Fends a wall off one propeller of a 50 g quadcopter. Datum: floor below the motor axis, x outward along the arm, z up, mm.
- Arm end: flat deck at z 18.7, Ø13.6 with a lobe of radius 2.2 about x 6.2.
- Motor tower on the deck: Ø9.5 at its root, Ø8.6 at z 26.9; posts at 0° and ±120°, 3.0 wide at the deck and 3.2 at z 26, with windows between them that open through the deck. The can inside is Ø7.
- A 1.4 screw comes up through the deck at x 6.2, to z 21.6.
- Propeller: Ø55; the blades stay within z 27.5 to 31.
- Load: a bump against a wall at 1 m/s from outboard, 25 mJ, without the wall reaching the blades.
- The user replaces it with one screwdriver, leaving the propeller on.
- Room: radius 38, up to z 40.
- 400,000 a year.

A guard that comes off outward has to pass the propeller. So the two spokes pass below the blades, and the rim runs outside their circle, from z 31.3 to 33.4.

PA6 is tough and springy, and injection moulding makes the whole piece in one shot. Spokes and rim are 2 mm thick. The spokes stand 51° to each side.

At the root, a 2.1 mm high collar covers the outer part of the arm end and straddles the tower's outer post. Two lugs reach 0.8 mm into the deck windows beside that post and stop the guard turning, so one screw is enough. It has 2.9 mm of depth in the boss.

The bump sets the size of rim and spokes. With an outer radius of 32.35 mm, 4.85 mm beyond the blade tips, and 1.2 mm sections, the guard would have an estimated 0.32 N/mm and absorb only 3.8 mJ before the wall arrives. So the rim goes out to radius 38 mm, the edge of the room, and rim and spokes are 2 mm thick. That leaves the wall 10.5 mm to travel at an estimated 0.6 N/mm: ½ × 0.6 × 10.5² = 33 mJ, which covers the 25 mJ of the bump. It is still a light fender, cheap to replace.

The model, in CadQuery:

```python
"""Guard. A light, springy fender. Its collar straddles the tower's outer post, two lugs key it in the deck, and one screw changes it."""

from math import acos, cos, pi, radians, sin, tan
import cadquery as cq

DECK = 18.7
DRAFT = 1.5
PLAY = 0.1  # on each side, between mouldings
DRUM_D, LOBE_AT, LOBE_R, LOBE_FLANK, LOBE_BLEND = 13.6, 6.2, 2.2, 42, 3
GUARD_SCREW_L = 8
PILOT_D = 1.1
PIN_TAPER = 0.025  # a core pin's draft, on the radius at each end
GUARD_SCREW_SEAT = 13.6
BOSS_D = 2.9
MOTOR_D = 7
TOWER_ROOT_D = 9.5
TOWER_Z, TOWER_POST = 26.9, 3.2
GUARD_R, GUARD_TOP, RIM_H, GUARD_T, SPOKE_ANGLE = 38, 33.4, 2.1, 2, 51  # the rim can give by 10.5 before a wall meets the blades
COLLAR_H, COLLAR_INSET, COLLAR_END = 2.1, 0.3, 1.2  # it covers the arm's end, from 1.2 outboard of the motor's axis
SPOKE_UNDER = [(8.5, DECK), (18, 19.9), (26, 21.8), (32, 24.3), (36.4, 27.6)]  # radius, height
SPOKE_OVER = [(7, DECK + COLLAR_H), (18, 22), (26, 23.9), (32, 26.5), (34.8, 29.3)]
KNOB_TOP, KNOB_R, GUARD_BLEND = 22.8, 1.8, 1
LUG_L = 0.8  # two lugs reach down into the deck, beside the tower's outer post


def lean(height, draft=DRAFT):
    """What the draft takes off over a height."""
    return abs(height) * tan(radians(draft))


def drum_plan(z, inset):
    """The round end of an arm, with its screw lobe."""
    flank = radians(LOBE_FLANK)
    drum_r, lobe_r, blend_r = DRUM_D / 2 - inset, LOBE_R - inset, LOBE_BLEND + inset
    # the blend's centre, seen from the drum's axis
    reach = DRUM_D / 2 + LOBE_BLEND
    angle = pi / 2 - flank - acos((LOBE_AT * sin(flank) + LOBE_R + LOBE_BLEND) / reach)
    drum_x, drum_y = drum_r * cos(angle), drum_r * sin(angle)
    flank_x, flank_y = reach * cos(angle) - blend_r * sin(flank), reach * sin(angle) - blend_r * cos(flank)
    lobe_x, lobe_y = LOBE_AT + lobe_r * sin(flank), lobe_r * cos(flank)
    return (
        cq.Workplane("XY", origin=(0, 0, z))
        .moveTo(drum_x, drum_y)
        .threePointArc((-drum_r, 0), (drum_x, -drum_y))
        .tangentArcPoint((flank_x, -flank_y), relative=False)
        .lineTo(lobe_x, -lobe_y)
        .threePointArc((LOBE_AT + lobe_r, 0), (lobe_x, lobe_y))
        .lineTo(flank_x, flank_y)
        .tangentArcPoint((drum_x, drum_y), relative=False)
        .close()
        .val()
    )


post, can, window = TOWER_ROOT_D / 2 + PLAY, MOTOR_D / 2 + 1.5 * PLAY, TOWER_ROOT_D / 2 - PLAY / 2
rim_z, rim_angle = GUARD_TOP - RIM_H, SPOKE_ANGLE - 0.8

collar = cq.Solid.makeLoft([drum_plan(DECK, COLLAR_INSET), drum_plan(DECK + COLLAR_H, COLLAR_INSET + lean(COLLAR_H))], True)
lugs = cq.Solid.makeCone(window - PLAY, window, LUG_L, cq.Vector(0, 0, DECK - LUG_L))

# the screw's boss
back = (
    cq.Workplane("XZ")
    .moveTo(0, DECK)
    .lineTo(LOBE_AT + BOSS_D / 2, DECK)
    .lineTo(LOBE_AT + BOSS_D / 2, KNOB_TOP - KNOB_R)
    .tangentArcPoint((LOBE_AT + BOSS_D / 2 - KNOB_R, KNOB_TOP), relative=False)
    .lineTo(0, KNOB_TOP)
    .close()
    .extrude(BOSS_D, both=True)
)
boss = (
    cq.Workplane("XY", origin=(0, 0, DECK))
    .moveTo(can, -BOSS_D / 2)
    .lineTo(LOBE_AT, -BOSS_D / 2)
    .threePointArc((LOBE_AT + BOSS_D / 2, 0), (LOBE_AT, BOSS_D / 2))
    .lineTo(can, BOSS_D / 2)
    .close()
    .extrude(KNOB_TOP - DECK, taper=1)
    .intersect(back)
)

# room for the post and the motor
room_plan = (
    cq.Sketch()
    .circle(post)
    .rect(2 * DRUM_D, TOWER_POST, mode="i")
    .circle(can)
    .push([(COLLAR_END - DRUM_D / 2, 0)])
    .rect(DRUM_D, DRUM_D)
    .reset()
    .clean()
)
room = cq.Workplane("XY", origin=(0, 0, DECK - LUG_L)).placeSketch(room_plan).extrude(TOWER_Z - DECK)

screw_at = cq.Vector(LOBE_AT, 0, DECK)
pilot = cq.Solid.makeCone(PILOT_D / 2 + PIN_TAPER, PILOT_D / 2 - PIN_TAPER, GUARD_SCREW_SEAT + GUARD_SCREW_L + 0.5 - DECK, screw_at)
lead_in = cq.Solid.makeCone(PILOT_D / 2 + 0.2, PILOT_D / 2, 0.3, screw_at)

# one spoke, and its mirror image
spoke = (
    cq.Workplane("XZ")
    .spline(SPOKE_UNDER, tangents=[(1, 0.05), (1, 1.15)])
    .lineTo(GUARD_R - PLAY / 2, rim_z)
    .lineTo(GUARD_R - PLAY / 2, GUARD_TOP)
    .lineTo(GUARD_R - GUARD_T - PLAY, GUARD_TOP)
    .lineTo(*SPOKE_OVER[-1])
    .spline(SPOKE_OVER, tangents=[(1, 0.05), (1, 1.3)])
    .moveTo(*SPOKE_OVER[0])
    .lineTo(post, DECK + COLLAR_H)
    .lineTo(post, DECK)
    .lineTo(*SPOKE_UNDER[0])
    .wire()
    .extrude(GUARD_T / 2, both=True)
    .edges(">Y and >Z")
    .fillet(GUARD_BLEND)
    .rotate((0, 0, 0), (0, 0, 1), SPOKE_ANGLE)
)

rim = (
    cq.Workplane("XZ")
    .moveTo(GUARD_R - GUARD_T / 2, GUARD_TOP - RIM_H / 2)
    .rect(GUARD_T, RIM_H)
    .revolve(2 * rim_angle, (0, 0, 0), (0, 1, 0))
    .rotate((0, 0, 0), (0, 0, 1), -rim_angle)
)

guard = (
    cq.Workplane(obj=collar)
    .union(lugs)
    .union(boss)
    .cut(room)
    .cut(pilot)
    .cut(lead_in)
    .union(spoke)
    .union(spoke.mirror("XZ"))
    .union(rim)
)

result = guard
```
